A six-wire lead leaves a small motor in a robot's thumb and crosses two moving joints. It must be held at the motor so that the bending starts at a known place.

What is there:
- The motor's case is a plain cylinder, 10 mm across. It cannot be drilled or clamped hard, and its ends are not accessible at this stage.
- The bundle of wires is about 2.1 mm across and runs along the case. Both its ends are already connected, so it cannot be threaded through a closed hole.

What is needed:
- The wires stay close to the case and cannot slip out in use.
- No sharp edges on the silicone insulation.
- Fitted by hand, in dry indoor service, 1,000 a year.

Since neither case end nor wire end is free, both must enter from the side. I make one springy clip, moulded in PA6, which can be spread without cracking.

The clip wraps about 233° of the case with a 0.8 mm wall. Its mouth is about 9.2 mm wide between its rounded ends, so it opens by 0.8 mm to pass the 10 mm case and then closes round it. The bore is 10.06 mm, which leaves a film for adhesive; bonding stops it from creeping along the smooth case.

The wires lie in a 2.15 mm eye on the back, centred 6.25 mm from the motor's axis. A 0.8 mm slit joins the eye to the clip's bore. The wires are laid in through it one after another; once the clip sits on the motor, the case itself shuts the slit, so no latch is needed. The clip is 3 mm wide, and the mouth's ends are rounded by 0.3 mm. Left square, the eye's rims would press into the silicone where the wires bend over them, and the slit's edges would scrape it as the wires are laid in. So the slit's edges are rounded by 0.12 mm, and the whole outline of both ends, the eye's rims included, by 0.1 mm; the lips beside the slit are only 0.24 mm thick and take hardly more. The outer corners at the eye's foot are filled with a radius of 0.3 mm, so that the rounding of the ends runs on unbroken.

The part in build123d (millimetres):

```python
"""Thumb lead clip. The thumb's wires are laid into its eye through the slit; it is then sprung over a motor's can, which shuts the slit, and bonded there."""

from build123d import *

CUT = Mode.SUBTRACT
MOTOR_D = 10


def level(z=0):
    return Plane.XY.offset(z)


def outline(plane, *corners):
    """A polygon; a third number rounds that corner."""
    if sum(a[0] * b[1] - a[1] * b[0] for a, b in zip(corners, corners[1:] + corners[:1])) < 0:
        corners = corners[::-1]
    with BuildSketch(plane) as sketch:
        Polygon(*[c[:2] for c in corners], align=None)
        for u, v, r in (c for c in corners if len(c) == 3):
            fillet(sketch.vertices().sort_by_distance((u, v, 0))[0], r)
    return sketch.sketch


def block(plane, u0, u1, v0, v1, r=0):
    return outline(plane, *[(u, v, r) if r else (u, v) for u, v in ((u0, v0), (u1, v0), (u1, v1), (u0, v1))])


def discs(plane, d, *centres):
    with BuildSketch(plane) as sketch:
        with Locations(*centres or [(0, 0)]):
            Circle(d / 2)
    return sketch.sketch


LEAD_D, LEAD_LIFT, CLIP_WALL, CLIP_HALF = 2.15, 1.25, 0.8, 1.5
d = MOTOR_D

eye = (0, d / 2 + LEAD_LIFT)
with BuildPart() as clip:
    with BuildSketch() as section:
        Circle(d / 2 + CLIP_WALL)
        add(discs(level(), LEAD_D + 2 * CLIP_WALL, eye))
        Circle(d / 2 + 0.03, mode=CUT)
        add([discs(level(), LEAD_D, eye), block(level(), -0.4, 0.4, 0, eye[1]), outline(level(), (0, 0), (d, -d / 2), (0, -d), (-d, -d / 2))], mode=CUT)
        fillet(section.vertices().sort_by(Axis.Y)[:4], 0.3)
        fillet([v for v in section.vertices() if 0.3 < v.Y - d / 2 < CLIP_WALL], 0.3)  # the outer corners at the eye's foot
        fillet([v for v in section.vertices() if abs(abs(v.X) - 0.4) < 1e-4], 0.12)  # the slit's edges
    extrude(amount=CLIP_HALF, both=True)
    fillet([e for e in clip.edges() if abs(e.center().Z) > CLIP_HALF - 0.1], 0.1)  # both ends, with the eye's rims, over which the wires bend

result = clip.part
```
